- Closes the spring side of a small air cylinder in a clean-room gripper and guides the piston rod. No oil allowed.
- Datum: z from the mouth of the cylinder's counterbore, inward. The counterbore is 21 mm wide and 13.5 mm deep; a steel plate closes it at z 0.
- Rod: 5.96 mm, on the axis, sliding 5 mm at 25 mm/s, with 1 mm in reserve.
- The rod's outer end is a blade 2.5 mm thick and 18 mm wide; its root moves between z 5.7 and 11.7.
- Two jaw lugs, 7 mm wide, move in the blade's plane and reach z 5.8.
- A spring, 11 mm inside and 14 mm outside, bears at z 13.5 with up to 68 N and needs centring.
- The piston must stop at z 17.5, pressing with a further 53 N.
- 80 a year.

Cap, rod bush, spring seat and piston stop can be one piece if the material runs dry on steel. PEEK does, and the loads are small, so the cap is turned from bar and then slotted.

The body is 20.96 mm across, an easy slip fit in the counterbore, with a 0.3 mm chamfer to lead it in. A boss of 10.6 mm centres the spring with 0.2 mm a side. Its end, at 17.5 mm, stops the piston: 53 N on a ring of 60 mm² is 0.9 MPa.

Two slots cross the outer end. One, 7.5 mm wide and 6.2 mm deep, clears the lugs. The other, 3.5 mm wide and 12 mm deep, lets the blade's root travel its full way including the reserve. Below the slots the 6 mm bore is still a full ring for 5.5 mm, and that guides the rod.

The model, in OpenSCAD:

```openscad
// Cylinder cap. It closes the cylinder's counterbore under the steel plate, seats and centres the spring and is the rod's bush.

$fn = 96;

FIT = 0.04;  // running play, taken off the shaft
LEAD_IN = 0.3;
ROD_D = 6;
CAP_D = 21;
CAP_L = 13.5;
CAP_BOSS = 4;
PISTON_ROOM = 6;  // the rod's stroke of 5 and 1 in reserve, so that tolerance, play and wear never take the spring's force off what the jaws hold
PISTON_AT = CAP_L + CAP_BOSS;
PISTON_NECK_D = 10.6;
WEDGE_T = 2.5;
WEDGE_RUN_OUT = 6;
SLIDE_W = 7;
SLIDE_LUG = [9.3, 5.8];
CAP_SLOTS = [[SLIDE_W + 0.5, SLIDE_LUG[1] + 0.4], [WEDGE_T + 1, WEDGE_RUN_OUT + PISTON_ROOM]];  // width and depth, for the lugs and for the blade
eps = 0.01;

land = (CAP_D - FIT) / 2;
boss = PISTON_NECK_D / 2;

module slot(width, depth) {
    translate([-width / 2, -CAP_D / 2, -eps])
        cube([width, CAP_D, depth + eps]);
}

module cap() {
    difference() {
        rotate_extrude()
            polygon([
                [ROD_D / 2, 0],
                [land, 0],
                [land, CAP_L - LEAD_IN],
                [land - LEAD_IN, CAP_L],
                [boss, CAP_L],
                [boss, PISTON_AT],
                [ROD_D / 2, PISTON_AT]
            ]);
        for (s = CAP_SLOTS)
            slot(s[0], s[1]);
    }
}

cap();
```
